- Drives a helicopter rotor at 1,400 rpm from a 7,000 rpm motor, by an HTD 5M belt 40 mm wide. The motor's pulley has 24 teeth and flanges.
- Torque: 52 N m steady, 65 at peak.
- Centre: a one-way clutch, 52 mm outside and 15 wide, sits at mid-height. Its outer ring has a keyway for a key 6 wide, 4 high and 14 long, which stands 2 mm proud. A plain bush, also 52 mm outside, lies above and below the clutch.
- Room: the rim turns through windows 48 mm high in two plates that stand 110 mm apart, centred on the belt.
- Surroundings: dust and some spray mist.
- Weight counts, since it flies. Yearly need: 120.

The speeds ask for 5:1, hence 120 teeth and a 190 mm outside diameter. A solid disc of that size would be far too heavy, so the metal stays at rim and hub.

- **Height:** 45 mm, which gives the belt 2.5 mm on each side and clears the windows by 1.5. The small pulley's flanges guide the belt, so this one has none.
- **Rim:** 4.5 mm, with 2.4 left under the tooth gaps.
- **Web:** 4 mm at mid-height, with six 48 mm holes.
- **Hub:** 64 mm across, bored 51.98 for a light press on the clutch. The keyway leaves 3.8 mm of wall.

At 65 N m the key presses with 2.4 kN on 2 × 14 mm, or 86 MPa. 7075-T6 takes that easily. I mill it from plate, half from each side, and broach the keyway.

Bare 7075 doesn't suit the surroundings: dust under the belt grinds the teeth away, and spray mist pits the metal. So the finished pulley is hard anodised, 0.03 mm thick. About half of that grows outward, 0.015 mm on each face, which is too little to disturb the belt. The bore and keyway are masked to keep their fits; the clutch and bushes cover the bore, and a smear of grease guards the keyway.

CAD program (build123d, mm):

```python
"""Large pulley."""

import math
from build123d import *

X = Vector(1, 0, 0)
Z = Vector(0, 0, 1)
LEAD_IN = 0.5
SEAT_FIT = 0.02
BELT_PITCH = 5
PITCH_LINE = 0.57
GROOVE_D = 3.3
TIP_R = 0.45
SMALL_TEETH, LARGE_TEETH = 24, 120
SMALL_R, LARGE_R = (n * BELT_PITCH / (2 * math.pi) - PITCH_LINE for n in (SMALL_TEETH, LARGE_TEETH))
PULLEY_H = 45
CLUTCH_D = 52
CLUTCH_KEY_W = (8, 6)
CLUTCH_KEY_H = 4
CLUTCH_KEYWAY = 2


def place(at, z=Z, x=None):
    return Location(Plane(origin=at, z_dir=z, x_dir=x))


def outline(corners, on=Plane.XY):
    """A face through (u, v) or (u, v, corner radius)."""
    spots, turns = [Vector(c[0], c[1]) for c in corners], []
    for k, b in enumerate(spots):
        p, q, r = (spots[k - 1] - b).normalized(), (spots[(k + 1) % len(spots)] - b).normalized(), (*corners[k], 0)[2]
        half = math.radians(p.get_angle(q)) / 2
        turns.append([b + p * r / math.tan(half), b + (p + q).normalized() * (r / math.sin(half) - r), b + q * r / math.tan(half)] if r else [b])
    edges = []
    for k, turn in enumerate(turns):
        if (turns[k - 1][-1] - turn[0]).length > 1e-6:
            edges.append(Edge.make_line(turns[k - 1][-1], turn[0]))
        if len(turn) > 1:
            edges.append(Edge.make_three_point_arc(*turn))
    face = Face(Wire(edges))
    return (face if face.normal_at().Z > 0 else -face).moved(Location(on))


def oblong(u0, u1, v0, v1, r=0):
    return [(u0, v0, r), (u1, v0, r), (u1, v1, r), (u0, v1, r)]


def half_section(steps):
    """The face that is revolved about Z, through (diameter, z)."""
    return outline([(s[0] / 2, *s[1:]) for s in steps], Plane.XZ)


def cut_holes(spots, out, steps):
    tool = Solid.revolve(half_section(steps), 360, Axis.Z)
    add([tool.moved(place(s, out)) for s in spots], mode=Mode.SUBTRACT)


def drill(spots, out, d, depth, lead=0):
    """Holes whose mouths lie at spots and look along out."""
    mouth = [(d + 2 * lead, 0), (d, -lead)] if lead else [(d, 0)]
    cut_holes(spots, out, [(0, 0), *mouth, (d, -depth), (0, -depth)])


def on_circle(d, count, z=0, start=45):
    return [Vector(d / 2, 0, z).rotate(Axis.Z, start + 360 * k / count) for k in range(count)]


def grooves(r, teeth):
    return on_circle(2 * (r - TIP_R), teeth, 0, 0)


def tip_centre(r, teeth):
    """Of the tip's radius beside the first groove."""
    return grooves(r, teeth)[0].rotate(Axis.Z, 2 * math.degrees(math.asin((GROOVE_D / 2 + TIP_R) / (2 * (r - TIP_R)))))


def toothed(r, teeth):
    """The outline of an HTD 5M pulley: round grooves that flare into the tips' radii."""
    sunk, corner = grooves(r, teeth)[0], tip_centre(r, teeth)
    flank, tip = corner + (sunk - corner).normalized() * TIP_R, corner.normalized() * r
    shoulder, floor, crest = corner + (flank + tip - corner * 2).normalized() * TIP_R, sunk - X * (GROOVE_D / 2), (X * r).rotate(Axis.Z, 180 / teeth)
    low = [Vector(p.X, -p.Y) for p in (tip, shoulder, flank)]
    arcs = [low, (low[2], floor, flank), (flank, shoulder, tip), (tip, crest, low[0].rotate(Axis.Z, 360 / teeth))]
    return Face(Wire([Edge.make_three_point_arc(*(p.rotate(Axis.Z, 360 * k / teeth) for p in arc)) for k in range(teeth) for arc in arcs]))


CLUTCH_SEAT, LARGE_KEYWAY_TO = CLUTCH_D - SEAT_FIT, CLUTCH_D / 2 - CLUTCH_KEYWAY + CLUTCH_KEY_H + 0.2
LARGE_WEB, LARGE_HUB_D, LARGE_RIM, LARGE_HOLES = 4, 64, 4.5, (122, 6, 48)

dish = (PULLEY_H - LARGE_WEB) / 2
# Hard anodised 0.03 thick, with the bore and keyway masked; drawn before coating
with BuildPart() as pulley:
    extrude(toothed(LARGE_R, LARGE_TEETH), PULLEY_H)
    with BuildSketch(Plane.XY, Plane.XY.offset(dish + LARGE_WEB)):
        Circle(LARGE_R - LARGE_RIM)
        Circle(LARGE_HUB_D / 2, mode=Mode.SUBTRACT)
    extrude(amount=dish, mode=Mode.SUBTRACT)
    drill(on_circle(*LARGE_HOLES[:2], dish + LARGE_WEB, 0), Z, LARGE_HOLES[2], LARGE_WEB)
    drill([(0, 0, PULLEY_H)], Z, CLUTCH_SEAT, PULLEY_H, LEAD_IN)
    extrude(outline(oblong(0, LARGE_KEYWAY_TO, -CLUTCH_KEY_W[1] / 2, CLUTCH_KEY_W[1] / 2)), PULLEY_H, mode=Mode.SUBTRACT)

result = pulley.part
```
